A kneading head has gears that must stay clear of hair and massage oil. Its cover starts on the shoulder of a round base, our datum, over an 84 mm spigot 10 mm high. Inside are two 84 mm plates, at 40–46 and 66–72 mm, and cranks that sweep a 63 mm circle from 77 to 83 mm. Beyond, an 88 mm plate orbits on a 6 mm radius with its back at 84 mm; a bought seal, 75 outside and 69 inside, must wipe it. A 60 g camera, 42 mm square, sits with its back at 15 mm, its centre 68 mm off the axis and screws 10 mm to each side. Opposite, a removable hatch gives access to plugs, up to 77 mm high. 200 a year.

Shelf, half-laps and seal groove in one thin shell would need a complicated mould. At this volume I print it in PA12 powder, which takes knocks and oil.

The body is 90 mm outside with a 2.7 mm wall, 0.3 mm clear of the plates all round. It ends at 83.2 mm, which leaves 0.8 mm to the orbiting plate. The end wall is 5.5 mm thick, with a 3 mm groove for the seal. The seal's 37.5 mm radius stays under the plate, whose edge never comes nearer the axis than 44 − 6 = 38 mm. The opening is 66 mm, and the cranks pass it with 1.5 mm to spare.

A 5 mm shelf holds the camera about 2 mm off the wall, on two M3 screws. On the far side the wall is cut away for the hatch, with a stepped edge so that there is no straight gap for oil. Three countersunk M3 screws hold the cover to the spigot.

CAD program (OpenSCAD, mm):

```openscad
// Head cover. The base's shoulder is at z = 49, and Z points toward the orbiting plate.

$fn = 192;
eps = 0.01;

BREAK = 0.3;  // chamfer on the outer edge of the foot
SENSOR_H = 24;
ADAPTER_T = 8;
HEAD_D = 84;
HEAD_COLLAR = 17;
HEAD_SPIGOT = 10;
PLATE_T = 6;
PILLARS = [30, 20];
CRANK_T = 6;
THRUST = [14, 5];
ORBIT_GAP = 1;
COVER_WALL = 2.7;
COVER_END = 5.5;
COVER_GAP = 0.8;
COVER_LIP_D = 66;
COVER_SCREW_AT = 54.5;
WIPER = [75, 69, 3];
COVER_SCREW_ANGLES = [90, 270, 330];
HATCH_EDGE = -8;
HATCH_TOP = 126;
HATCH_LAP = 3;
HATCH_GAP = 0.3;
CAMERA_R = 68;
CAMERA_AT = 64;
CAMERA_SHELF = 5;
CAMERA_SCREW_Y = 10;
CLEAR_M3 = 3.4;
CSK_HEAD = 2.24;
ADAPTER_TOP = SENSOR_H + ADAPTER_T;
COVER_Z = ADAPTER_TOP + HEAD_COLLAR;
PILLAR_Z = COVER_Z + HEAD_SPIGOT;
MOTOR_PLATE_Z = PILLAR_Z + PILLARS[0];
CRANK_PLATE_Z = MOTOR_PLATE_Z + PLATE_T + PILLARS[1];
CRANK_Z = CRANK_PLATE_Z + PLATE_T + THRUST[1];
ORBIT_Z = CRANK_Z + CRANK_T + ORBIT_GAP;

COVER_D = HEAD_D + 0.6 + 2 * COVER_WALL;

outside = COVER_D / 2;
top = ORBIT_Z - COVER_GAP;


module rod(diameter, z0, z1) {
    translate([0, 0, z0])
        cylinder(d = diameter, h = z1 - z0);
}

// Clearance hole with a seat for an ISO 10642 head, down the Z axis.
module countersink(size, clear, depth, above) {
    head = CSK_HEAD * size;
    rod(clear, -depth, above);
    rod(head, 0, above);
    translate([0, 0, -head / 2])
        cylinder(r1 = 0, r2 = head / 2, h = head / 2);
}

module slab(width, length, radius, z0, z1) {
    translate([0, 0, z0])
        linear_extrude(z1 - z0)
            offset(r = radius)
                square([width - 2 * radius, length - 2 * radius], center = true);
}

module sleeve(outer, inner, z0, z1) {
    difference() {
        rod(outer, z0, z1);
        rod(inner, z0 - eps, z1 + eps);
    }
}

// Part of a ring on the side that faces away from the camera.
module hatch_layer(inner, less) {
    r = outside + HATCH_GAP;
    translate([0, 0, COVER_Z - HATCH_GAP])
        linear_extrude(HATCH_TOP - less - COVER_Z + 2 * HATCH_GAP)
            intersection() {
                difference() {
                    circle(r);
                    circle(inner);
                }
                translate([HATCH_EDGE - less + HATCH_GAP - 2 * r, -2 * r])
                    square([2 * r, 4 * r]);
            }
}

// The side of the cover that faces away from the camera, with a half lap at its top and along both edges.
module hatch_shape() {
    hatch_layer(outside - COVER_WALL / 2 - HATCH_GAP / 2, 0);
    hatch_layer(outside - COVER_WALL - HATCH_GAP, HATCH_LAP);
}

module body() {
    rotate_extrude()
        polygon([
            [0, COVER_Z],
            [outside - BREAK, COVER_Z],
            [outside, COVER_Z + BREAK],
            [outside, top - 2],
            [outside - 2, top],
            [0, top]
        ]);
}

difference() {
    union() {
        body();
        translate([(CAMERA_R + 36) / 2, 0, 0])
            slab(CAMERA_R - 24, 30, 4, CAMERA_AT - CAMERA_SHELF, CAMERA_AT);
    }
    rod(COVER_D - 2 * COVER_WALL, COVER_Z - eps, top - COVER_END);
    rod(COVER_LIP_D, COVER_Z, top + eps);
    sleeve(WIPER[0], WIPER[1], top - WIPER[2], top + eps);
    hatch_shape();
    for (angle = COVER_SCREW_ANGLES)
        rotate([0, 0, angle])
            translate([outside - 0.1, 0, COVER_SCREW_AT])
                rotate([0, 90, 0])
                    countersink(3, CLEAR_M3, COVER_WALL + 1, 1);
    for (y = [-CAMERA_SCREW_Y, CAMERA_SCREW_Y])
        translate([CAMERA_R, y, 0])
            rod(CLEAR_M3, CAMERA_AT - CAMERA_SHELF - eps, CAMERA_AT + eps);
}
```
